This is the chassis behind a patch panel's steel face; 50,000 a year, indoors. Datum: x from the middle, y from the face's front, z from its lower edge.

The face's back is at y = 1.5, flat up to z = 40.65, where a top flange 420 wide bends rearward. Its port openings run from z = 13.7 to 28.3, within 63.9 of x = 0 and ±135.2. Live springs hang to z = 14.35 near y = 3, within 59.5 of x = 0 and ±135.2; keep metal 1.5 away. Three boards (y 4.5 to 58, undersides at z = 12.6) sit on 24 clinched posts, 12 long, for 4.2 holes: x = ±15.88 and ±47.64 from those centres, y = 24 and 49.

At z = 16, M3 screws hold cable clamps at the same x, y = 71, and the cover's feet at x = ±67.6, y = 89. An M4 earth stud stands at x = 204, y = 71. Tie down 24 cables, 7.94 either side of each clamp screw. The cover is 435 wide inside, its top's underside at z = 42.65. Maximum depth 125. Loads: 100 N down, 75 N forward.

One 1.5 mm galvanised sheet from a progressive die can be floor, walls and cable shelf at once. It stays bare, so that clamps, posts and stud all meet conductive zinc.

The floor lies low to take the 12 mm posts, then steps up to the shelf at 16 mm. The front lip and two side tabs lie flat against the face for spot welding. Under the live springs the lip is cut down 1.5 mm over 122 mm, which leaves 2.25 mm of air instead of 0.75 mm. The four lands that remain keep 10 mm of flat height for the electrodes.

Plain sheet would give an M3 screw only three turns. Extruded collars add 1.3 mm, for 2.8 mm of thread.

The walls stand 432 mm apart outside, and 1.5 mm dimples fill the gap to the cover and guide it. At the rear, 24 T-shaped tabs, 8 mm at the neck and 12 mm at the head, keep the cable ties from slipping off. Overall depth is 109 mm.

The part in CadQuery (millimetres):

```python
"""Tray."""

import cadquery as cq

T, R = 1.5, 1.5  # thickness and inside bend radius
BEND = R + T
RELIEF = T / 2  # how far a relief reaches past a bend
PANEL_H = 43.65
PANEL_R = 2
PORT_PITCH, GROUP_PITCH = 15.88, 135.2
GROUPS = [-GROUP_PITCH, 0, GROUP_PITCH]
JACKS = [i * 2 * PORT_PITCH for i in (-1.5, -0.5, 0.5, 1.5)]
PORTS = [-PORT_PITCH / 2, PORT_PITCH / 2]
JACK_XS = [g + j for g in GROUPS for j in JACKS]
PORT_XS = [j + p for j in JACK_XS for p in PORTS]
TRAY_W, TRAY_D, TRAY_Z, LIP_Z = 432, 109, 0.6, 13.6
SCALLOP_W, SCALLOP_H, SCALLOP_R = 122, 1.5, 1  # the lip is cut down under each row of jacks, clear of their contacts
RISER_Y, SHELF_Z = 60.5, 16
FLOOR_W = TRAY_W - 2 * (BEND + RELIEF)
WALL_Y0, WALL_Y1 = T + BEND + RELIEF, RISER_Y - R - RELIEF
TAB_W, TAB_Z0, TAB_Z1 = 15, 15, 40
TIE_Y, TIE_NECK, TIE_W, TIE_HEAD, TIE_R = 99, 8, 12, 4, 1
DIMPLE_D, DIMPLE_Z, DIMPLE_YS = 4, 16, (18, 46)
THREAD_D = 3
COLLAR_H = 1.3
STANDOFF_D = 4.2
CLAMP_Y, EARTH_X, EARTH_D = 71, 204, 4
COVER_W = 437
WING_GAP = 0.8
COVER_T = 1
FOOT_XS = (-GROUP_PITCH / 2, GROUP_PITCH / 2)
FOOT_Y = 89
WALL_Z, DIMPLE_H = PANEL_H - COVER_T, (COVER_W - TRAY_W) / 2 - COVER_T
SHELF_W, SHELF_Y = COVER_W - 2 * (COVER_T + WING_GAP), RISER_Y + BEND + RELIEF
BOARD_SCREWS = [(x, y) for x in JACKS for y in (24, 49)]  # two posts in line with each clamp screw


def bent(section, corners, t=T, r=R):
    """Section of a bent strip, from the square corners of its middle line."""
    setback = r + t / 2
    # Up the left side of the strip, then back along the other
    for path, begin in ((corners, cq.Workplane.moveTo), (corners[::-1], cq.Workplane.lineTo)):
        points = [cq.Vector(*corner) for corner in path]
        ways = [(b - a).normalized() for a, b in zip(points, points[1:])]
        sides = [cq.Vector(-way.y, way.x) * (t / 2) for way in ways]
        start, end = points[0] + sides[0], points[-1] + sides[-1]
        section = begin(section, start.x, start.y)
        for i, corner in enumerate(points[1:-1]):
            arc_start = corner - ways[i] * setback + sides[i]
            arc_end = corner + ways[i + 1] * setback + sides[i + 1]
            section = section.lineTo(arc_start.x, arc_start.y).tangentArcPoint(
                (arc_end.x, arc_end.y), relative=False
            )
        section = section.lineTo(end.x, end.y)
    return section.close()


def at_y(y):
    """The x-z plane at depth y; it extrudes toward the front."""
    return cq.Workplane("XZ", origin=(0, y, 0))


def at_z(z):
    """The x-y plane at height z."""
    return cq.Workplane("XY", origin=(0, 0, z))


def tapped_collars():
    return [(x, CLAMP_Y) for x in JACK_XS] + [(x, FOOT_Y) for x in FOOT_XS]


def standoffs():
    return [(g + x, y) for g in GROUPS for x, y in BOARD_SCREWS]


def dimples(x):
    """Cones that point outward from the plane at x."""
    cone = cq.Solid.makeCone(DIMPLE_D / 2 + DIMPLE_H, DIMPLE_D / 2, DIMPLE_H)
    return (
        cq.Workplane("YZ", origin=(x, 0, 0))
        .pushPoints([(y, DIMPLE_Z) for y in DIMPLE_YS])
        .eachpoint(lambda loc: cone.moved(loc), useLocalCoordinates=True)
    )


floor, front, side, riser, shelf = TRAY_Z + T / 2, 1.5 * T, (TRAY_W - T) / 2, RISER_Y + T / 2, SHELF_Z - T / 2

# Side wall with its weld tab and the dimples that guide the cover
wall = (
    bent(at_y(WALL_Y1), [(0, floor), (side, floor), (side, WALL_Z)])
    .extrude(WALL_Y1 - WALL_Y0)
    .edges("|X")
    .edges(">Z")
    .fillet(PANEL_R)
)
tab = bent(
    at_z(TAB_Z0), [(side, WALL_Y0), (side, front), (TRAY_W / 2 - TAB_W, front)]
).extrude(TAB_Z1 - TAB_Z0)
walls = (
    wall.union(tab)
    .union(dimples(TRAY_W / 2))
    .cut(dimples(TRAY_W / 2 - T))
    .mirror("YZ", union=True)
)

# Front lip, floor, riser, and shelf with its tie tabs
strip = bent(
    cq.Workplane("YZ"),
    [(front, LIP_Z), (front, floor), (riser, floor), (riser, shelf), (TIE_Y, shelf)],
).extrude(FLOOR_W / 2, both=True)
scallops = (
    at_y(2 * T)
    .pushPoints([(x, LIP_Z) for x in GROUPS])
    .rect(SCALLOP_W, 2 * SCALLOP_H)
    .extrude(T)
    .edges("|Y")
    .fillet(SCALLOP_R)
)
shelf_plate = (
    at_z(SHELF_Z - T)
    .moveTo(0, (SHELF_Y + TIE_Y) / 2)
    .rect(SHELF_W, TIE_Y - SHELF_Y)
    .extrude(T)
    .edges("|Z")
    .fillet(TIE_R)
)
tie_necks = (
    at_z(SHELF_Z - T)
    .pushPoints([(x, (TIE_Y + TRAY_D) / 2) for x in PORT_XS])
    .rect(TIE_NECK, TRAY_D - TIE_Y)
    .extrude(T)
)
tie_heads = (
    at_z(SHELF_Z - T)
    .pushPoints([(x, TRAY_D - TIE_HEAD / 2) for x in PORT_XS])
    .rect(TIE_W, TIE_HEAD)
    .extrude(T)
    .edges("|Z")
    .fillet(TIE_R)
)
tray = walls.union(strip).cut(scallops).union(shelf_plate).union(tie_necks).union(tie_heads)

collars = at_z(SHELF_Z - T - COLLAR_H).pushPoints(tapped_collars())
tray = tray.union(collars.circle((THREAD_D + T) / 2).extrude(COLLAR_H))
threads = (
    at_z(SHELF_Z - T - COLLAR_H)
    .pushPoints(tapped_collars())
    .circle(THREAD_D / 2)
    .extrude(COLLAR_H + T)
)
earth = at_z(SHELF_Z - T).moveTo(EARTH_X, CLAMP_Y).circle(EARTH_D / 2).extrude(T)
standoff_holes = at_z(TRAY_Z).pushPoints(standoffs()).circle(STANDOFF_D / 2).extrude(T)

result = tray.cut(threads).cut(earth).cut(standoff_holes)
```
